Behind this cover lies the 72 g battery of a prosthetic ankle, which technicians change with a screwdriver. Measured from the middle of the four M2 threads in the frame's rear face, which lie at ±26.5 mm across and ±25 mm up and down, the battery's opening runs from -24.3 to 29.5 mm across and from -22.4 to 20.4 mm in height. A plug recess above it reaches up to 27.2 mm. Beside the recess, from 0 to -9 mm across, a groove runs up to 37 mm. The battery's charging lead, which is always live, leaves through it under the cover's upper edge, held by a small foam pad stuck to the cover. The face is flat to 30 mm each side, where its edges round off, and to 25.7 mm below the middle, where it curves away at 20 mm radius. A switch begins 31.7 mm above the middle. Foam on the battery presses lightly on the cover. It is worn under trousers, in dry use, and 20 a year are needed.

The cover only has to hold a light pack against its foam, so a flat sheet is enough. Laser cutting makes outline and holes in one step, without tooling. 5052 aluminium is light and can be anodised against sweat.

The sheet is 60 mm wide, the whole flat of the frame's rear face, because the opening reaches to 29.5 mm on one side. It is 57 mm high, so its upper edge at 28.5 mm covers the plug recess and stays 3.2 mm below the switch. Above that edge the groove stays open for the charging lead. The lower edge reaches 2.8 mm past the flat and, with its rounding, stands 0.5 mm off the frame there, which does no harm.

The laser leaves square edges, and a burr on the upper one could cut into the charging lead and short the battery. So the whole outline is deburred and rounded to 0.3 mm on both faces, before the cover is anodised or fitted. Where the opening reaches to 29.5 mm, 0.2 mm of flat still lies on the frame. The holes are only deburred, so that the 3.8 mm screw heads keep their seats.

At 1.2 mm thickness it is stiff enough between screws 53 and 50 mm apart. The holes are 2.4 mm for M2 screws, which allows for the position of the threads. Corners of 4 mm radius do not catch on cloth.

CAD program (CadQuery, mm):

```python
"""Battery cover."""

import cadquery as cq

COVER, COVER_Z, COVER_T, COVER_R, COVER_HOLE, COVER_EDGE = (60, 57), 45, 1.2, 4, 2.4, 0.3
COVER_SCREWS = [(y, COVER_Z + dz) for y in (-26.5, 26.5) for dz in (-25, 25)]

cover = (
    cq.Workplane("XY")
    .box(*COVER, COVER_T, centered=(True, True, False))
    .edges("|Z")
    .fillet(COVER_R)
    # rounded on both faces, for the live charging lead; the holes come after, and are only deburred
    .faces("<Z or >Z")
    .edges()
    .fillet(COVER_EDGE)
    .faces(">Z")
    .workplane(origin=(0, 0, 0))
    .pushPoints([(y, z - COVER_Z) for y, z in COVER_SCREWS])
    .hole(COVER_HOLE)
)

result = cover
```
